Design the link between a robot's rear hip shell and the steel frame inside it. 150 a year. Datum: the robot's vertical axis, +y backward, heights above the floor, in mm.

- Frame: two upright tabs, 16 wide, at x = ±40. Their rear faces are at y = 70, each with an M4 thread at height 765.
- Shell: 3 mm formed ABS, smoothly curved. Its inside is at about y = 110 in the middle and 104 at x = ±49. No screw may pull on its outer face.
- The shell must come off from behind. It has 9 mm holes for a driver, in line with the threads.
- Load: the shell's weight, under 0.5 kg, and a visitor's push of up to 60 N from behind.
- Indoor use.

The distance from tab to shell varies over the width, and the shell's inside is curved both ways. A bar printed in nylon takes that curve exactly and needs no tool. It is glued into the shell with a 0.1 mm glue line and becomes part of it, so the outer face carries no screw heads.

The bar is 98 mm long and 16 mm high. Between x = −31 and 31 its front is set back by 8 mm, so it bears only on the two tabs. A 60 N push goes straight through these pads as pressure.

Each screw clamps a 4 mm floor through a 4.5 mm hole. From there a 9 mm bore runs out to the shell's own hole, so a driver reaches the M4 screw from behind and the shell comes away with its bar.

CAD program (build123d, mm):

```python
"""Hip cleat back."""

import functools
import math
from build123d import *

SIDES = (1, -1)
FRONT = (0, -1, 0)
BACK = (0, 1, 0)
CUT, KEEP = Mode.SUBTRACT, Mode.INTERSECT
CLEAR = {2.5: 2.9, 3: 3.4, 4: 4.5, 5: 5.5, 6: 6.6, 8: 9}  # ISO 273 clearance holes
PILOT = {2.2: 1.8, 2.9: 2.4, 3.5: 2.9}  # holes for tapping screws
FAR = 1000
BASE = ((4, 261.5, -171, 269, 12, 2.15, 22, 0), (45, 259, -168, 266, 12, 2.15, 22, 0), (100, 252, -161, 258, 12, 2.15, 22, 0),
        (140, 242, -153, 247, 12, 2.15, 21, 0), (175, 228, -143, 233, 12, 2.15, 20, 0))
DRESS = ((180, 229, -154, 231, 8, 2.1, 17, 0), (222, 215, -143, 217, 8, 2.1, 16, 0), (304, 178, -118, 181, 8, 2.1, 13, 0),
         (385, 136, -92, 141, 8, 2.1, 10, 0), (450, 104, -74, 110, 8, 2.1, 7, 0), (505, 89, -66, 95, 8, 2.1, 4, 0),
         (570, 86, -64, 92, 8, 2.1, 3, 0), (628, 97, -67, 98, 8, 2.1, 3, 0), (709, 114, -73, 108, 8, 2.2, 3, 0),
         (770, 124, -77, 113, 8, 2.3, 4, 0), (808, 128, -77, 114, 8, 2.3, 4, 0), (835, 123, -75, 110, 8, 2.3, 4, 0),
         (895, 99, -68, 89, 8, 2.4, 3, 0))
CHEST = ((845, 99, -64, 85, 6, 2.5, 2, 0), (880, 102, -66, 87, 6, 2.5, 2, 0), (940, 111, -76, 92, 6, 2.5, 3, 0),
         (980, 122, -81, 93, 6, 2.5, 3, 0), (1015, 143, -83, 92, 6, 2.5, 3, 0), (1048, 166, -81, 88, 6, 2.6, 2, 0),
         (1085, 173, -75, 81, 6, 2.6, 1, 0), (1118, 171, -65, 71, 6, 2.6, 0, 0), (1133, 158, -55, 61, 6, 2.6, 0, 0),
         (1143, 118, -47, 51, 6, 2.5, 0, 0), (1151, 62, -40, 42, 2, 2.3, 0, 0))
HEAD = ((1181, 31, -48, 42, 0, 2.1, 0, 0), (1195, 46, -63, 55, 1, 2.1, 0, 0), (1215, 64, -75, 72, 3, 2.1, 0, 0),
        (1235, 78, -81, 85, 4, 2.1, 0, 0), (1258, 88, -84, 94, 5, 2.1, 0, 0), (1282, 93, -85, 98, 5, 2.1, 0, 0),
        (1310, 94, -86, 98, 5, 2.1, 0, 0), (1334, 89, -84, 90, 4, 2.1, 0, 0), (1348, 82, -79, 83, 3, 2, 0, 0),
        (1362, 73, -71, 75, 2, 2, 0, 0), (1400, 49, -47, 51, 2, 2, 0, 0), (1418, 29, -27, 31, 2, 2, 0, 0), (1427, 11, -9, 13, 2, 2, 0, 0))
NOSE = ((1236, 4, -79, -73, -76, 2, 0, 0), (1240, 10, -88, -70, -78, 2, 0, 0), (1246, 12, -93, -70, -79, 2, 0, 0),
        (1256, 10, -91, -72, -80, 2, 0, 0), (1270, 8, -87, -74, -80, 2, 0, 0), (1284, 5, -83, -76, -80, 2, 0, 0))
UPPER_ARM = ((-178, 29.5, -31, 31, 0, 2.2, 0, -9), (-150, 32, -34, 34, 0, 2.2, 0, -6), (-90, 35, -38, 38, 0, 2.2, 0, -1),
             (-40, 37, -40, 40, 0, 2.3, 0, 1), (-8, 39, -40, 40, 0, 2.3, 0, -1), (12, 39, -37, 37, 0, 2.3, 0, -5),
             (24, 35, -31, 31, 0, 2.3, 0, -10), (34, 26, -21, 21, 0, 2.2, 0, -15), (40, 13, -9, 9, 0, 2.1, 0, -19))  # from the shoulder
FOREARM = ((-145, 22, -23, 23, 0, 2.2, 0, -22), (-126, 24, -25, 25, 0, 2.2, 0, -18), (-86, 29.5, -29, 29, 0, 2.2, 0, -12),
           (-46, 32, -31, 31, 0, 2.2, 0, -6), (-10, 30.5, -30, 30, 0, 2.2, 0, -1.5), (8, 29, -28, 28, 0, 2.2, 0, -0.5),
           (17, 25.5, -23.5, 23.5, 0, 2.2, 0, 0), (22, 19, -16, 16, 0, 2.2, 0, 0), (24.5, 10, -7, 7, 0, 2.1, 0, 0))  # from the elbow
PALM = ((-72, 7, -27, 27, 0, 3, 0, -13), (-62, 10, -30, 30, 0, 3, 0, -10.5), (-45, 11.5, -29, 29, 0, 2.8, 0, -7.5),
        (-26, 13.5, -23, 23, 0, 2.4, 0, -4), (-12, 17, -19.5, 19.5, 0, 2, 0, -0.5), (-1, 18, -19, 19, 0, 2, 0, 0))  # from the wrist
TURNS, CREASE = (0, 10, 18, 27, 39, 55, 72, 90, 112, 135, 157, 180), 23  # degrees from the front: a section's points, the facet's edge
FORMED_WALL = 3
BOND = 0.1
FORMERS_Z = (640, 778)
FORMER_FRONT = -50
FORMER_BACK = 70
CLEAT_DROP = 13
CLEAT_H = 16
CLEAT_FRONT_X = 27
CLEAT_BACK_X = 40


def ring(z, half, front, back, mid, n, facet, x):
    """The points of one section, from the middle of the back round by +x."""
    points = []
    for turn in (*TURNS[::-1], *(-t for t in TURNS[1:-1])):
        s, c = math.sin(math.radians(turn)), math.cos(math.radians(turn))
        r = (abs(s) ** n + abs(c) ** n) ** (-1 / n)
        y = mid - r * c * (mid - front + facet if c > 0 else back - mid) + facet * max(1 - (turn / CREASE) ** 2, 0)
        points.append(Vector(x + half * r * s, y, z))
    return points


def faired(rows, step):
    """Rows at even steps, on curves that pass through the given ones and never overshoot them."""
    runs = [math.hypot(b[0] - a[0], max(abs(v - u) for u, v in zip(a[1:4], b[1:4]))) for a, b in zip(rows, rows[1:])]
    rates = [[(v - u) / h for u, v in zip(a, b)] for a, b, h in zip(rows, rows[1:], runs)]
    slopes = [rates[0], *([2 * p * q / (p + q) if p * q > 0 else 0 for p, q in zip(a, b)] for a, b in zip(rates, rates[1:])), rates[-1]]
    count, out = round(sum(runs) / step), []
    for i in range(count + 1):
        s, k = i * sum(runs) / count, 0
        while k < len(runs) - 1 and s > runs[k]:
            s, k = s - runs[k], k + 1
        t, h = s / runs[k], runs[k]
        out.append([(1 + 2 * t) * (1 - t) ** 2 * a + t * (1 - t) ** 2 * h * p + t * t * (3 - 2 * t) * b + t * t * (t - 1) * h * q
                    for a, b, p, q in zip(rows[k], rows[k + 1], slopes[k], slopes[k + 1])])
    return out


STEPS = {BASE: 35, DRESS: 32, CHEST: 20, HEAD: 20, NOSE: 7, UPPER_ARM: 13, FOREARM: 10, PALM: 12}


@functools.cache
def skin(rows, inset=0.0):
    """The smooth solid through rows, or what lies inset inside it; an end stays at its height where the skin is steep, and moves in too where it is nearly flat."""
    grid = [ring(*row) for row in faired(rows, STEPS[rows])]
    knots = [180 - t for t in (*TURNS[::-1], *(-t for t in TURNS[1:]))]
    wires = []
    for i, row in enumerate(grid):
        below, above = grid[max(i - 1, 0)], grid[min(i + 1, len(grid) - 1)]
        line = Edge.make_spline(row, periodic=True, parameters=knots)
        points = [p + line.tangent_at(p).cross(b - a).normalized() * inset for p, a, b in zip(row, below, above)]
        if i in (0, len(grid) - 1):
            level = sum(p.Z for p in points) / len(points)
            points = [Vector(p.X, p.Y, level) if abs(level - row[0].Z) > 0.6 * abs(inset) else p + (b - a) * ((row[0].Z - p.Z) / (b.Z - a.Z))
                      for p, a, b in zip(points, below, above)]
        wires.append(Wire([Edge.make_spline(points, periodic=True, parameters=knots)]))
    return Solid.make_loft(wires)


def slab(x=(-FAR, FAR), y=(-FAR, FAR), z=(-FAR, 2 * FAR)):
    (x0, x1), (y0, y1), (z0, z1) = sorted(x), sorted(y), sorted(z)
    return Solid.make_box(x1 - x0, y1 - y0, z1 - z0, Plane((x0, y0, z0)))


def rods(starts, way, d, length, mode=Mode.ADD):
    """Round bosses, or with CUT holes, from each start along way."""
    add([Solid.make_cylinder(d / 2, length, Plane(Vector(start), z_dir=way)) for start in starts], mode=mode)


def cleat_screws(x, y, levels=FORMERS_Z):
    return [(side * x, y, z - CLEAT_DROP) for z in levels for side in SIDES]


z = FORMERS_Z[1]
way = 1

x, y = (CLEAT_FRONT_X, FORMER_FRONT) if way < 0 else (CLEAT_BACK_X, FORMER_BACK)
screws = cleat_screws(x, y, [z])
with BuildPart() as bar:
    add(slab((-x - 9, x + 9), (y, way * 150), (z - CLEAT_DROP - CLEAT_H / 2, z - CLEAT_DROP + CLEAT_H / 2)))
    add(slab((9 - x, x - 9), (y, y + way * 8)), mode=CUT)
    add(skin(DRESS, FORMED_WALL + BOND), mode=KEEP)
    if way < 0:
        rods(screws, FRONT, PILOT[3.5], 11.5, CUT)
    else:
        rods(screws, BACK, CLEAR[4], 4, CUT)
        rods([(a, b + 4, c) for a, b, c in screws], BACK, 9, 60, CUT)

result = bar.part
```
